This part joins a robot's column and swivel drive to the slewing ring. Datum: ring axis, x forward, mm.

Below: inner ring, bore 342, outside 412.5, with 24 M12 screws from below on a 368 circle, first at 7.5°. The outer ring's 20 M12 hexagon screws, on 455, first at 9°, are tightened from above.

Above: column foot, 420 square; M10 screws at (±197, ±80), (±80, ±197), (±185, ±185); 10 mm dowels at (0, ±195). Two 25 mm tubes stand at (25.8, ±110). An M50 cable gland sits on the axis.

Drive, centred at (-290, 0): M10 screws at (±45, ±98) from there, dowel at (0, 98); screw heads hang down within radius 78.

Underneath, welded on: stop block, 30 square, at (355, 0); cams at radius 331, bearings ±132° to ±173°. Setting pin, 6 mm, at (300, 0).

Stay inside diameter 756. Tilt 3.8 kN m, torque 2.5 kN m. 60 yearly.

Everything here sits at one level, bolted, welded or plugged in, so I use one plate: S235, 20 mm, laser-cut and ground to 19 mm.

Underneath, a milled seat, 2 mm deep, takes the inner ring. It leaves a 341.8 mm spigot that centres the 342 mm bore. Tilt pulls each of the 24 screws with at most 4 x 3.8 kN m / (24 x 0.368 m) = 1.7 kN, so tapped M12 holes in the plate are enough. Twenty 26 mm holes, two of which run into the fork at the back, let a socket wrench down to the outer ring's screws.

The middle is open to 320 mm, except for a bridge 84 mm wide. It carries the cable gland and the tubes' sockets, 25.2 mm wide and 12 mm deep, with 3.6 mm of wall at the bridge's edge.

At the back a fork 162 mm wide clears the drive's screw heads by 3 mm. Its two arms hold the drive's threads in their middle and give each cam a short landing. A front arm, 60 mm wide, reaches 370 mm and backs the whole stop block.

CAD program (build123d, mm):

```python
"""Turntable."""

import math
from build123d import *

LEAD_IN = 0.5
BASE_DOWEL = (10, 30)
ZERO_PIN = 6  # a setting pin through two reamed holes gives each turning axis its zero


def circle_of(count, d, start=0, x=0):
    """Points evenly spaced on a bolt circle."""
    return [(x + d / 2 * math.cos(a), d / 2 * math.sin(a)) for a in (math.radians(start + 360 * k / count) for k in range(count))]


def grid(xs, ys):
    return [(x, y) for x in xs for y in ys]


def both(size):
    return (-size, size)


TRUNK_HOLE = 50.5
SWIVEL_ZERO = (300, 0)
MODULE, RING_TEETH, PINION_TEETH = 5, 99, 17
RING_RACE = 414
RING_BORE = 342
RING_PILOT, RING_PLAY = 2, 0.2  # the inner ring is centred on a spigot so high, and so much smaller than its bore
OUTER_BOLTS, INNER_BOLTS = circle_of(20, 455, 9), circle_of(24, 368, 7.5)
PINION_X = -MODULE * (RING_TEETH + PINION_TEETH) / 2
TABLE_D, TABLE_T, TABLE_REACH, TABLE_STOP_ARM = 500, 19, 370, 60  # ground from plate 20
TABLE_OPENING, TABLE_BRIDGE, TABLE_FORK = 320, 84, 162
TABLE_ACCESS = 26  # for a socket wrench on the outer ring's screws
MOUNT_X, MOUNT_W, MOUNT_PIVOT = (-62, 78), 230, (0, 98)  # the reducer's plate swings on a dowel to set the backlash
MOUNT_SCREWS = grid(both(45), both(98))
FOOT = 420
FOOT_R = 25
FOOT_SCREWS = grid(both(197), both(80)) + grid(both(80), both(197)) + grid(both(185), both(185))
FOOT_DOWELS = grid([0], both(195))
SHAFT_X = 123
CHAIN_P = 19.05
SPROCKET_TEETH = 32
SPROCKET_R = CHAIN_P / 2 / math.sin(math.pi / SPROCKET_TEETH)
WEIGHT_X = round(SHAFT_X - SPROCKET_R, 1)
GUIDES = grid([0], both(110))
GUIDE_D = 25
GUIDE_SOCKET = 12
GUIDE_PLAY = 0.2


def half_section(*points):
    """A sketch of (radius, z) points, to be revolved about Z."""
    with BuildSketch(Plane.XZ) as sketch:
        with BuildLine():
            Polyline(*points, close=True)
        make_face()
    return sketch.sketch


def pocket(d, depth):
    """A round pocket with a lead-in at each current location."""
    with BuildPart(mode=Mode.PRIVATE) as tool:
        revolve(half_section((0, 0), (d / 2 + LEAD_IN, 0), (d / 2, -LEAD_IN), (d / 2, -depth), (0, -depth)), Axis.Z)
    add(tool.part, mode=Mode.SUBTRACT)


TABLE_SPIGOT = RING_BORE - RING_PLAY
TABLE_THREADS = FOOT_SCREWS + [(PINION_X + x, y) for x, y in MOUNT_SCREWS]
TABLE_DOWELS = FOOT_DOWELS + [(PINION_X + MOUNT_PIVOT[0], MOUNT_PIVOT[1])]

with BuildPart() as part:
    with BuildSketch():
        Circle(TABLE_D / 2)
        RectangleRounded(FOOT, FOOT, FOOT_R)
        Rectangle(-PINION_X - MOUNT_X[0], MOUNT_W, align=(Align.MAX, Align.CENTER))
        Rectangle(TABLE_REACH, TABLE_STOP_ARM, align=(Align.MIN, Align.CENTER))
        with Locations((PINION_X - TABLE_FORK / 2, 0)):
            SlotCenterToCenter(TABLE_FORK, TABLE_FORK, mode=Mode.SUBTRACT)
        Circle(TABLE_OPENING / 2, mode=Mode.SUBTRACT)
        Rectangle(TABLE_BRIDGE, TABLE_OPENING)
        Circle(TRUNK_HOLE / 2, mode=Mode.SUBTRACT)
        with Locations(*OUTER_BOLTS):
            Circle(TABLE_ACCESS / 2, mode=Mode.SUBTRACT)
    extrude(amount=TABLE_T)
    with BuildSketch():
        Circle(RING_RACE / 2)
        Circle(TABLE_SPIGOT / 2, mode=Mode.SUBTRACT)
    extrude(amount=RING_PILOT, mode=Mode.SUBTRACT)
    with Locations((WEIGHT_X, 0, TABLE_T)), Locations(*GUIDES):
        pocket(GUIDE_D + GUIDE_PLAY, GUIDE_SOCKET)
    for d, points in ((12, INNER_BOLTS), (10, TABLE_THREADS), (BASE_DOWEL[0], TABLE_DOWELS), (ZERO_PIN, [SWIVEL_ZERO])):
        with Locations(*points):
            Hole(d / 2)

result = part.part
```
